This door shuts a toy drone's belly under a warm 25 x 43 mm cell, carries a 10 g camera and slides out toward the nose (-y); 50,000 a year. From the body's centre, z 0 on the arm plane, its opening is 28.8 mm wide from y -27.5 to 29 in a 1.1 mm wall with its outer face at z -13.7; the wall's inner face beside the opening serves as rails, with 0.7 mm dimples at y -24.5 and headroom to z -11.1 within x ±14.4 as far back as y 18.7. From there to y 28 the rear corners of the cell's bay, at x ±7 to ±14.4, slope down to z -12.4 by y 21.7, run level from there and keep the door down, and the cell starts at z -12.4. A 1.8 mm latch pin swings about (0, 31.6) from (0, 26.4), shut, to (5.2, 31.6) and must hold against a 20 N thumb, the unlatched door should stay put with about 4 N, and the camera's top face meets the door at z -18.2 with 1.4 mm screws at (±12.55, -16.5) and (±12.55, 14.5).

The door needs springs, screw posts and rails in one cheap piece, so I mould it in ABS and paint it. The plate is 1.1 mm thick and flush with the belly.

Two tongues, 1.3 mm thick, reach 2.1 mm over the rails on each side. They leave the rails after 44 mm. Ramped ends help them find the way back in.

Each tongue begins as a finger with a 0.7 mm pip that clicks into the dimple. Over 10.5 mm from root to pip, the strain is 1.5 x 1.3 x 0.7 / 10.5² = 1.2%, which ABS stands repeatedly.

A curved slot, 2.05 mm wide, takes the latch pin. The rear edge has lead-in ramps but keeps its thickness for 6.5 mm each side of the middle, where the pin bears.

Four posts take the camera's screws, eight vents cool the cell, and a small knob in front gives the thumb a hold.

The part in build123d (millimetres):

```python
"""Battery door."""

import math
from build123d import *

DRAFT = 1.5
PIN_DRAFT = 0.6  # on core pins and in seats
RUN = 0.25  # play of what turns or slides in a moulding
PILOT_D = 1.1
BOSS_D = 3.2
LOWER_WALL = 1.1
DOOR_STUD = (0, -1.5)
STUD_D, STUD_HIGH = 2, 0.35
BELLY_Z = -13.7
DOOR_HALF, DOOR_FRONT, DOOR_REAR, DOOR_GAP = 14.2, -27.5, 28.8, 0.2
DOOR_TRAVEL = 44  # until the tongues leave their rails
TONGUE_IN, TONGUE_OUT, TONGUE_THICK = 13, 16.5, 1.3
FINGER_IN, FINGER_ROOT, FINGER_TIP, PIP_Y = 14.5, -14, 1, -24.5  # each tongue starts as a sprung finger, whose pip clicks into the rail
PIP_HIGH, PIP_FLAT, PIP_HOLD, PIP_RAMP = 0.7, 0.4, 50, 30  # the two hold the unlatched door with 4 N; door and camera weigh 0.11 N
DOOR_RAMP = (1.5, 0.4)
HOOK_HALF = 6.5  # the door's rear edge keeps its thickness round the latch's pin
DOOR_VENT_X, DOOR_VENT_YS, DOOR_VENT = 6.6, (-18, -7, 4, 15), (7, 1.7)
DOOR_POSTS = [(s * 12.55, y) for y in (-16.5, 14.5) for s in (1, -1)]
GRIP_D, GRIP_Y, GRIP_DEEP = 4.6, -29, 1.2
DOOR_RIDGE = (5, 1.4, 1.2)  # between the foremost vents
LATCH_Y, LATCH_THROW, LATCH_PIN_D, LATCH_TURN = 31.6, 5.2, 1.8, 90
LATCH_RECESS, RECESS_DEEP = (2.7, 29.8, 11.5, 10), 0.1  # x, y, width, length
CASE_TOP = -18.2


def tan(degrees):
    return math.tan(math.radians(degrees))


def post(at, d, z0, z1, draft=DRAFT):
    """A boss or core pin, d across at z0, that narrows toward z1; a negative draft widens it."""
    plane = Plane((*at, z0), z_dir=(0, 0, z1 - z0))
    if not draft:
        return Solid.make_cylinder(d / 2, abs(z1 - z0), plane)
    return Solid.make_cone(d / 2, d / 2 - abs(z1 - z0) * tan(draft), abs(z1 - z0), plane)


def pad(outline, z0, z1, draft=DRAFT, inset=0):
    """An outline, set in by inset, drawn from z0 to z1 with draft."""
    with BuildSketch() as base:
        add(outline)
        if inset:
            offset(amount=-inset, kind=Kind.INTERSECTION)
    with BuildPart() as body:
        extrude(base.sketch, amount=abs(z1 - z0), taper=draft)
        if z1 < z0:
            mirror(about=Plane.XY, mode=Mode.REPLACE)
    return body.part.moved(Pos(0, 0, z0))


def rectangle(x0, x1, y0, y1):
    with BuildSketch() as outline:
        with Locations(((x0 + x1) / 2, (y0 + y1) / 2)):
            Rectangle(abs(x1 - x0), abs(y1 - y0))
    return outline.sketch


def polygon(points):
    if sum(a[0] * b[1] - a[1] * b[0] for a, b in zip(points, points[1:] + points[:1])) < 0:
        points = points[::-1]
    with BuildSketch() as outline:
        with BuildLine():
            Polyline(*points, close=True)
        make_face()
    return outline.sketch


def side_prism(points, x0, x1):
    """An outline of (y, z), drawn across the body from x0 to x1."""
    with BuildPart() as prism:
        with BuildSketch(Plane.YZ.offset(x0)):
            add(polygon(points))
        extrude(amount=x1 - x0)
    return prism.part


def ramp(x0, x1, y, z, run, rise):
    """What a lead-in takes off the edge that runs across the body at (y, z)."""
    return side_prism([(y, z), (y + run, z), (y, z + rise)], x0, x1)


def stud(body, at, side):
    """A small dome on top of a body (side 1) or under it (side -1)."""
    spot, normal = max(body.find_intersection_points(Axis((*at, 40 * side), (0, 0, -side))), key=lambda hit: side * hit[0].Z)
    radius = (STUD_D**2 / 4 + STUD_HIGH**2) / (2 * STUD_HIGH)
    return Solid.make_sphere(radius, Plane(spot - normal * (radius - STUD_HIGH), z_dir=normal), angle1=35)


def latch_track():
    """The quarter-round slot of the latch's pin, half in the door and half in the shell."""
    with BuildSketch() as track:
        with BuildLine():
            arc = CenterArc((0, LATCH_Y), LATCH_THROW, -90, LATCH_TURN)
        SlotArc(arc, LATCH_PIN_D + RUN)
    return track.sketch


def latch_recess():
    x, y, width, length = LATCH_RECESS
    with BuildSketch() as recess:
        with Locations((x, y)):
            RectangleRounded(width, length, 1.5)
    return pad(recess.sketch, BELLY_Z - 1, BELLY_Z + RECESS_DEEP, 0)


INNER_FLOOR = BELLY_Z + LOWER_WALL


def door_pip(play=0):
    """Outline of a finger's pip, steep in front and with a long lead-in behind; with play, of its dimple."""
    front, back, tip = PIP_Y - PIP_FLAT / 2 - play, PIP_Y + PIP_FLAT / 2 + play, INNER_FLOOR - PIP_HIGH
    return [(back + PIP_HIGH / tan(PIP_RAMP), INNER_FLOOR), (back, tip), (front, tip), (front - PIP_HIGH / tan(PIP_HOLD), INNER_FLOOR)]


FINGER_END = door_pip()[-1][0]
TONGUE_END, TONGUE_TOP = DOOR_FRONT + DOOR_TRAVEL, INNER_FLOOR + TONGUE_THICK


def door_tongue():
    """The left tongue with its finger; its end is pointed three ways, to find the rail."""
    run, rise = DOOR_RAMP
    plan = [(TONGUE_IN, FINGER_ROOT), (TONGUE_OUT, FINGER_ROOT), (TONGUE_OUT, TONGUE_END - run), (TONGUE_OUT - 2 * rise, TONGUE_END), (TONGUE_IN, TONGUE_END)]
    finger = [*door_pip(), (FINGER_END, INNER_FLOOR + FINGER_TIP), (FINGER_ROOT, TONGUE_TOP), (FINGER_ROOT, INNER_FLOOR)]
    with BuildPart() as tongue:
        add([pad(polygon(plan), INNER_FLOOR, TONGUE_TOP, 0), side_prism(finger, FINGER_IN, TONGUE_OUT)])
        add(ramp(TONGUE_IN, TONGUE_OUT, TONGUE_END, TONGUE_TOP, -run, -rise), mode=Mode.SUBTRACT)
        add(ramp(DOOR_HALF, TONGUE_OUT, TONGUE_END, INNER_FLOOR, -run, rise), mode=Mode.SUBTRACT)
    return tongue.part


with BuildPart() as door:
    with BuildSketch(Plane.XY.offset(BELLY_Z)):
        add(rectangle(-DOOR_HALF, DOOR_HALF, DOOR_FRONT + DOOR_GAP / 2, DOOR_REAR + DOOR_GAP))
        fillet([v for v in vertices() if v.Y > 0], 1)
        with Locations((0, GRIP_Y)):
            Circle(GRIP_D / 2)
        with Locations(*[(s * DOOR_VENT_X, y) for y in DOOR_VENT_YS for s in (1, -1)]):
            Ellipse(DOOR_VENT[0] / 2, DOOR_VENT[1] / 2, mode=Mode.SUBTRACT)
        add(latch_track(), mode=Mode.SUBTRACT)
    extrude(amount=LOWER_WALL)
    add(latch_recess(), mode=Mode.SUBTRACT)
    add([post((0, GRIP_Y), GRIP_D - 0.6, BELLY_Z, BELLY_Z - GRIP_DEEP)])  # thumb grip
    add(post((0, GRIP_Y), 1.6, BELLY_Z - GRIP_DEEP, BELLY_Z, 0), mode=Mode.SUBTRACT)
    add(stud(door.part, DOOR_STUD, -1))
    with BuildSketch(Plane.XY.offset(BELLY_Z)):
        with Locations((0, DOOR_VENT_YS[0])):
            SlotOverall(*DOOR_RIDGE[:2])
    extrude(amount=-DOOR_RIDGE[2])
    add([door_tongue(), door_tongue().mirror(Plane.YZ)])
    add([ramp(s * HOOK_HALF, s * DOOR_HALF, DOOR_REAR + DOOR_GAP, INNER_FLOOR, -DOOR_RAMP[0], -DOOR_RAMP[1]) for s in (1, -1)], mode=Mode.SUBTRACT)
    add([post(at, BOSS_D, BELLY_Z, CASE_TOP, 1) for at in DOOR_POSTS])
    add([post(at, PILOT_D + 0.05, CASE_TOP, BELLY_Z, PIN_DRAFT) for at in DOOR_POSTS], mode=Mode.SUBTRACT)

result = door.part
```
